The bend of a robot's wrist is driven by a toothed belt under a flat side cover. This is the pulley on the motor.

- Belt: HTD profile, 5 mm pitch, 8 mm wide. It runs 21.2 to 29.2 mm from the motor's mounting face.
- The driven pulley has 30 teeth and must turn 1.2 times slower than the motor.
- Shaft: 14 mm, with a 5 mm key, ending 30 mm from the mounting face, with an M5 thread in its end.
- A steel plate covers the first 6.35 mm in front of that face. The cover's inside is at 38 mm.
- Peak torque 3.8 N m, up to 3,000 rpm, both ways.

The belt is slipped on from the shaft's end with the pulley already fitted. A 44 mm disc is then screwed to the shaft's end to keep it on. Make 200 a year, light, since the wrist's mass counts against payload.

Thirty teeth divided by 1.2 gives 25. Their pitch radius is 19.9 mm, so the belt pulls with 190 N at peak. Aluminium carries that easily and keeps the wrist light.

The pulley is turned, 19 mm long, and ends flush with the shaft so that the end disc bears on it. The toothed part is 38.65 mm across and 9.5 mm wide, which leaves the 8 mm belt about 0.7 mm on either side. Only the motor side has a fixed flange, 1.5 mm thick and 5 mm larger than the teeth. The other side stays open for the belt.

That open side also lets a 3.175 mm end mill cut the 25 grooves, 2.1 mm deep, down to the flange. Sharp outer edges on the grooves would dig into the roots of the belt's teeth, which have fillets of about 0.4 mm. The same end mill therefore rounds these edges to 0.4 mm as it leaves each groove. That keeps 0.8 mm of each tooth's tip at full diameter to carry the belt.

Behind the flange is a 26 mm hub, 8 mm long, which starts 4.65 mm clear of the plate. It has an M4 set screw a quarter turn from the keyway.

The model, in CadQuery:

```python
"""Motor pulley. z = 0 is the hub's end, 11 mm in front of the motor's mounting face; z runs toward the shaft's end."""

import math
import cadquery as cq

KEY_WIDTH, KEY_DEPTH = 5, 2.3    # DIN 6885: key width, depth in the hub

BELT_PITCH = 5
SMALL_TEETH = 25
PULLEY_HUB = 8
PULLEY_HIGH = 19
GROOVE = 3.175
GROOVE_DEEP = 2.1
TIP_ROUND = 0.4     # on the grooves' outer edges, to clear the fillets at the roots of the belt's teeth

HUB = 26
BORE = 14
LEAD = 0.6
SET_SCREW = 4

teeth = SMALL_TEETH
tip = round(teeth * BELT_PITCH / math.pi - 1.14, 2)    # HTD 5M
floor = tip / 2 - GROOVE_DEEP + GROOVE / 2

profile = [
    (HUB / 2, 0),
    (HUB / 2, PULLEY_HUB),
    (tip / 2 + 2.5, PULLEY_HUB),
    (tip / 2 + 2.5, PULLEY_HUB + 1.5),
    (tip / 2, PULLEY_HUB + 1.5),
    (tip / 2, PULLEY_HIGH),
    (BORE / 2 + LEAD, PULLEY_HIGH),
    (BORE / 2, PULLEY_HIGH - LEAD),
    (BORE / 2, LEAD),
    (BORE / 2 + LEAD, 0),
]
pulley = cq.Workplane("XZ").polyline(profile).close().revolve(360, (0, 0, 0), (0, 1, 0))

grooves = (
    cq.Workplane("XY", origin=(0, 0, PULLEY_HUB + 1.5))
    .polarArray(floor + 2, 0, 360, teeth)
    .slot2D(4 + GROOVE, GROOVE)
    .extrude(PULLEY_HIGH)
)
pulley = (
    pulley.cut(grooves)
    .edges("|Z")
    .filter(lambda e: abs(math.hypot(e.Center().x, e.Center().y) - tip / 2) < 0.01)
    .fillet(TIP_ROUND)
)

set_screw_hole = (
    cq.Workplane("XZ", origin=(0, 0, PULLEY_HUB / 2))
    .circle(SET_SCREW / 2)
    .extrude(-HUB / 2)
)
keyway = cq.Workplane("XY", origin=(0, 0, -1)).box(
    BORE / 2 + KEY_DEPTH, KEY_WIDTH, PULLEY_HIGH + 2, centered=(False, True, False)
)

result = pulley.cut(set_screw_hole).cut(keyway)
```
